This arm carries an anticlockwise rotor on a drone's hub: 25 N of lift, dry outdoor use, 3,000 a year.

Datum is the middle of the hub socket's mouth, with x along the arm, which rises 8 degrees from the level socket. The socket is 36.4 mm wide, 24 high and 38 deep, narrowing 1 degree a side. A key, 2 mm high at half the socket's height, stands beyond y = 15.3 over the innermost 6.5 mm; arms of the other hand must foul it. A steel leaf, 16 mm above the datum, has an eye of 5.6 x 9 mm, 4.5 mm out, for a catch.

At x = 290 the motor leans 3 degrees toward -y, on four 4 mm shoulder screws on a 25 mm circle, for a 2.5 mm floor between rubber pads. Its three leads come down 17.5 mm beyond its axis. Below it lies a 51 mm board with four 2.2 mm screws at 22.5 mm radius. An 18 x 8 mm plug sits in the inner end; its wires run inside to the board. From below, a hanger with two M3 screws at x = 5.5 and 13 pulls 30 N. A separate cover, glued on and held by three 2.2 mm screws, one at x = 106 and two at x = 246, 9.3 mm either side, closes the underside to a box.

25 N at 290 mm is 7.25 N m at the mouth. One moulding in PA6-GF30 can be tenon, beam and motor pod at once, which repays its tool at this volume. It is a channel with 2.2 mm walls, open below, so wires drop in and the core draws straight out. Stress at the open tenon is about 12 MPa.

The tenon has 0.1 mm of play in height, and two crush ribs take it up as the taper goes home. One inner corner is cut away for the key. The catch is two narrow barbs, because one thick one would sink the wall. Catch faces square to the level socket would lean 8 degrees over the tool's draw, an undercut of 0.3 mm in their 2.2 mm height, and need a slide. So they lean back 9 degrees from square, which gives them 1 degree of draft, and the tool opens straight. A pull on the arm then lifts the leaf with tan 9° = 0.16 of its force, but steel on nylon grips with about 0.3, so the leaf stays down.

Nine cross ribs of 1.3 mm, slanted by turns, stiffen the channel and leave 6.8 mm below them for wires. The hanger's screws get bosses for heat-set inserts, as they come out at every arm change. Four lugs in the pod locate the board. Motor holes are 4.8 mm, so the screws' shoulders do not touch the floor.

The model, in FreeCAD:

```python
"""Arm CCW."""

import math
import FreeCAD as App
import Part
from FreeCAD import Vector


def polar(radius, angle, about=(0, 0)):
    return about[0] + radius * math.cos(math.radians(angle)), about[1] + radius * math.sin(math.radians(angle))


def tan(angle):
    return math.tan(math.radians(angle))


def four(x, y):
    return [(x, y), (-x, y), (-x, -y), (x, -y)]


def place(x=0, y=0, z=0, axis=Vector(0, 0, 1), angle=0):
    return App.Placement(Vector(x, y, z), App.Rotation(axis, angle))


X_AXIS, Y_AXIS, Z_AXIS = Vector(1, 0, 0), Vector(0, 1, 0), Vector(0, 0, 1)
SIDES = (1, -1)  # toward +y, toward -y
DRAFT = 1
PILOT = {2.2: 1.75, 2.9: 2.3}
TOP_T = 1.5
BOARD_T = 1.6
SEAT_L = 38
SEAT_H = 29
SOCKET_W, SOCKET_H, TENON_PLAY = 36.4, 24, 0.1  # the play is over the tenon; its rim lies in the socket's corners
CRUSH, CRUSH_W, CRUSH_Y = 0.04, 2, 9  # two ribs on the tenon take that play up as the taper goes home
HAND_KEY_L = 6.5
HAND_KEY_Y = 15.3
PLUG_W = 18
PLUG_H = 8
LATCH_EYE = (5.6, 9)
BARB_AT, BARB, BARB_W, BARB_GAP = 4.5, 2.2, 3.2, 1.6  # two ribs, so that the wall doesn't sink
LATCH_PLAY = 0.15
LATCH_PRELOAD, LATCH_LAND = 0.3, 2.5  # a land before the barb keeps the leaf lifted by so much
CATCH_X, LAND_Z = BARB_AT + LATCH_EYE[0] / 2 - LATCH_PLAY, SEAT_H / 2 + TOP_T + LATCH_PRELOAD
RISE = 8
CANT = 3
ARM_WALL = 2.2
ARM_ROWS = [(-6, 43, 14), (35, 40, 9), (70, 33, 5), (105, 27, 4), (140, 23, 4.7), (175, 21, 6), (210, 21, 7.5), (245, 26, 8.7), (280, 41, 9)]  # x, width, top
POD_X, POD_D, POD_RIM, POD_STEP, COLLAR_D, POD_TOP, POD_FLOOR = 290, 56, -0.5, 4, 49, 10.5, 2.5
SHOULDER_X, SHOULDER_L, SHOULDER_W, SHOULDER_TOP = 255, 16, 33, 10.4
RIM_KNEE = 258  # the rim climbs to here and then lies level with the pod's
LUG_R, LUG_D, LUG_TOP = 22.5, 7, 9
LUGS = [polar(LUG_R, a) for a in (55, 145, 215, 305)]
RIBS, RIB_T, RIB_SLANT, WIRE_ROOM = [40, 68, 90, 124, 144, 164, 184, 204, 224], 1.3, 30, 6.8
COVER_SCREWS = [(106, 0), (246, 9.3), (246, -9.3)]
HANGER_SCREWS = (5.5, 13)
INSERT_D, INSERT_L = 4, 6  # M3 heat-set insert
PHASE_R = 17.5
PHASE_SLOT = (13, 5.6)
ESC_Z = POD_RIM
PAD_HOLE = 4
MOTOR_HOLES = [polar(12.5, 45 + 90 * k) for k in range(4)]  # four M3 on a 25 mm circle
LEVEL = place(axis=Y_AXIS, angle=RISE)  # the seat's axes as the arm sees them


def polygon(points):
    return Part.makePolygon(points + points[:1])


def prism(points, along):
    return Part.Face(polygon(points)).extrude(along)


def boss(d, start, end, places=((0, 0),), draft=0):
    """Round bosses, d across at start and narrowing by the draft toward end."""
    length = abs(end - start)
    along = Vector(0, 0, math.copysign(1, end - start))
    if draft:
        return [Part.makeCone(d / 2, d / 2 - length * tan(draft), length, Vector(x, y, start), along) for x, y in places]
    return [Part.makeCylinder(d / 2, length, Vector(x, y, start), along) for x, y in places]


PLUG_Z = (PLUG_H - SOCKET_H) / 2 + SEAT_L * tan(DRAFT) + TENON_PLAY
RIM_ROOT = LEVEL.multVec(Vector(0, 0, -SOCKET_H / 2))


def rim(x):
    """The height of the arm's open underside."""
    return RIM_ROOT.z + (POD_RIM - RIM_ROOT.z) * min((x - RIM_ROOT.x) / (RIM_KNEE - RIM_ROOT.x), 1)


def under_rim():
    """All that lies under the arm's rim, which is its parting."""
    root = (RIM_ROOT.x, RIM_ROOT.z)
    back = polar(100, 180 - RISE - DRAFT, root)
    points = [(back[0], -80), (400, -80), (400, POD_RIM), (RIM_KNEE, POD_RIM), root, back]
    return prism([Vector(x, -100, z) for x, z in points], Vector(0, 200, 0))


def motor_seat(hand):
    return place(POD_X, 0, POD_TOP, X_AXIS, hand * CANT)


def channel_section(placement, width, low, top, radius):
    """A drafted section that is width across at the height low, and runs on far below it."""
    lean = 1.5 * DRAFT
    half = lambda z: width / 2 - (z - low) * tan(lean)
    centre = (half(top) - radius * tan((90 - lean) / 2), top - radius)
    right = [polar(radius, a, centre) for a in (lean, (90 + lean) / 2, 90)]
    left = [(-y, z) for y, z in reversed(right)]
    feet = [(-half(-20), -20), (half(-20), -20)]
    a, b, c, d, e, f, g, h = [placement.multVec(Vector(0, y, z)) for y, z in feet + right + left]
    curves = [Part.LineSegment(a, b), Part.LineSegment(b, c), Part.Arc(c, d, e),
              Part.LineSegment(e, f), Part.Arc(f, g, h), Part.LineSegment(h, a)]
    return Part.Wire([curve.toShape() for curve in curves])


def arm_beam(inset):
    sections = [channel_section(place(x), width - 2 * inset, rim(x), top - inset, 3.5 - inset) for x, width, top in ARM_ROWS]
    beam = Part.makeLoft(sections, True, False, False, 8)
    behind = Part.makeBox(100, 200, 200, Vector(inset - 100, -100, -100))
    return beam.cut(behind.transformed(LEVEL.toMatrix()))


def arm_body(inset):
    """Tenon, beam and pod as one solid, inset from the skin."""
    step, foot, collar = POD_STEP - inset, POD_D / 2 - inset * 0.9, COLLAR_D / 2 - inset
    lean = lambda radius, z: (radius - (z - POD_RIM) * tan(1.5 * DRAFT), z)
    profile = [(0, -20), lean(foot, -20), lean(foot, step - 0.5), (foot - 0.8, step), lean(collar, step), lean(collar, 20), (0, 20)]
    pod = Part.Face(polygon([Vector(POD_X + r, 0, z) for r, z in profile])).revolve(Vector(POD_X, 0, 0), Z_AXIS, 360)
    below = Part.makeBox(200, 200, 100, Vector(-100, -100, -100))
    seat = motor_seat(1) * place(z=-inset * POD_FLOOR / ARM_WALL)
    pod = pod.common(below.transformed(seat.toMatrix()))

    shoulder = Part.makeLoft(
        [channel_section(place(x, axis=Y_AXIS, angle=lean_in), SHOULDER_W - 2 * inset, POD_RIM, SHOULDER_TOP - inset, 3 - inset)
         for x, lean_in in ((SHOULDER_X + inset, 2 * DRAFT), (SHOULDER_X + SHOULDER_L, -2 * DRAFT))], True, True)

    ends = [(x, inset - x * tan(DRAFT)) for x in (inset - SEAT_L, inset + 1)]
    tenon = Part.makeLoft(
        [channel_section(LEVEL * place(x), SOCKET_W - 2 * less, -SOCKET_H / 2, SOCKET_H / 2 - TENON_PLAY - less, 3 - inset)
         for x, less in ends], True, True)
    flank = [(HAND_KEY_Y - 0.4 - inset - z * tan(1.5 * DRAFT), z) for z in (30, -30)]
    key_x = HAND_KEY_L + 0.5 + inset - SEAT_L
    key = prism([Vector(key_x, y, z) for y, z in [*flank, (30, -30), (30, 30)]], Vector(-2 * HAND_KEY_L, 0, 0))
    tenon = tenon.cut(key.transformed(LEVEL.toMatrix()))

    return pod.fuse(arm_beam(inset)).fuse(shoulder).fuse(tenon)


def plug_notch():
    top = PLUG_Z + PLUG_H / 2
    half = (PLUG_W + 0.1) / 2
    foot = half + (top + 20) * tan(1.5 * DRAFT)
    points = [(-foot, -20), (foot, -20), (half, top), (-half, top)]
    notch = prism([Vector(-SEAT_L, y, z) for y, z in points], Vector(ARM_WALL + 1, 0, 0))
    return notch.transformed(LEVEL.toMatrix())


def phase_slot():
    half, reach = (PHASE_SLOT[1] + 0.8) / 2, PHASE_SLOT[0] / 2
    x, y, z = POD_X + PHASE_R, reach - half, POD_STEP
    a, b, c, d = Vector(x + half, -y, z), Vector(x + half, y, z), Vector(x - half, y, z), Vector(x - half, -y, z)
    curves = [Part.LineSegment(a, b), Part.Arc(b, Vector(x, reach, z), c),
              Part.LineSegment(c, d), Part.Arc(d, Vector(x, -reach, z), a)]
    return Part.Face(Part.Wire([curve.toShape() for curve in curves])).extrude(Vector(0, 0, 20))


def make_arm_ccw():
    lugs = [(POD_X + x, y) for x, y in LUGS]
    foot, peak = SOCKET_H / 2, LAND_Z + BARB
    mid_wall = arm_body(ARM_WALL / 2)

    webs = []
    for k, x in enumerate(RIBS):
        spread = 2 * 20 * tan(DRAFT)
        sections = [polygon([Vector(u, v, z) for u, v in four((RIB_T + more) / 2, (60 + more) / 2)]) for z, more in ((0, 0), (20, spread))]
        rib = Part.makeLoft(sections, True, True)
        webs.append(rib.transformed(place(x, 0, rim(x) + WIRE_ROOM, Z_AXIS, RIB_SLANT * (-1) ** k).toMatrix()))
    webs += boss(2 * INSERT_D, -14, 20, [(x, 0) for x in HANGER_SCREWS], draft=-DRAFT)
    webs += boss(4.4, -14, 20, COVER_SCREWS, draft=-DRAFT)
    webs = webs[0].multiFuse(webs[1:]).common(mid_wall)

    arm = arm_body(0)
    lean = BARB * tan(RISE + DRAFT)  # the catch faces follow the tool's draw, which leans back from the socket's axes
    barb = [(CATCH_X + x, z) for x, z in ((-7, foot), (LATCH_LAND + 1, foot), (LATCH_LAND, LAND_Z), (0, LAND_Z), (-lean, peak), (-2.4, peak))]
    for s in SIDES:
        y = s * (BARB_GAP + BARB_W) / 2 - BARB_W / 2
        catch = prism([Vector(x, y, z) for x, z in barb], Vector(0, BARB_W, 0))
        arm = arm.fuse(catch.transformed(LEVEL.toMatrix()))
        crush = Part.makeBox(SEAT_L - 1, CRUSH_W, 1, Vector(1.5 - SEAT_L, s * CRUSH_Y - CRUSH_W / 2, -1))
        arm = arm.fuse(crush.transformed((LEVEL * place(0, 0, SOCKET_H / 2 + CRUSH, Y_AXIS, -DRAFT)).toMatrix()))
    arm = arm.cut(arm_body(ARM_WALL))
    arm = arm.fuse(webs)
    for lug in boss(LUG_D, POD_STEP - 1, LUG_TOP, lugs, draft=DRAFT):
        arm = arm.fuse(lug)
    arm = arm.fuse(lug_roots(lugs, mid_wall))
    arm = arm.cut(under_rim())
    arm = arm.cut(plug_notch())

    holes = boss(PILOT[2.2], ESC_Z + BOARD_T, LUG_TOP - 1.1, lugs, draft=DRAFT / 2)
    for x in HANGER_SCREWS:
        holes += boss(INSERT_D - 0.08, rim(x) - 1, rim(x) + INSERT_L + 1, [(x, 0)])
        holes += boss(INSERT_D - 0.08, rim(x) + INSERT_L + 1, 9, [(x, 0)], draft=DRAFT)
    for x, y in COVER_SCREWS:
        holes += boss(PILOT[2.2], rim(x) - 1, rim(x) + 7, [(x, y)], draft=DRAFT / 2)
    holes += boss(PAD_HOLE + 0.8, POD_STEP, 20, [(POD_X + x, y) for x, y in MOTOR_HOLES])
    holes.append(phase_slot())  # for the motor's leads; two of them cross on arms of the other hand, which mirror this one
    for hole in holes:
        arm = arm.cut(hole)
    return arm.removeSplitter()


def lug_roots(lugs, mid_wall):
    """Inside the pod the lugs widen up to its ceiling."""
    roots = boss(LUG_D + 0.2, ESC_Z + BOARD_T, 20, lugs, draft=-DRAFT)
    return Part.makeCompound([root.common(mid_wall) for root in roots])


result = make_arm_ccw()
Part.show(result)
```
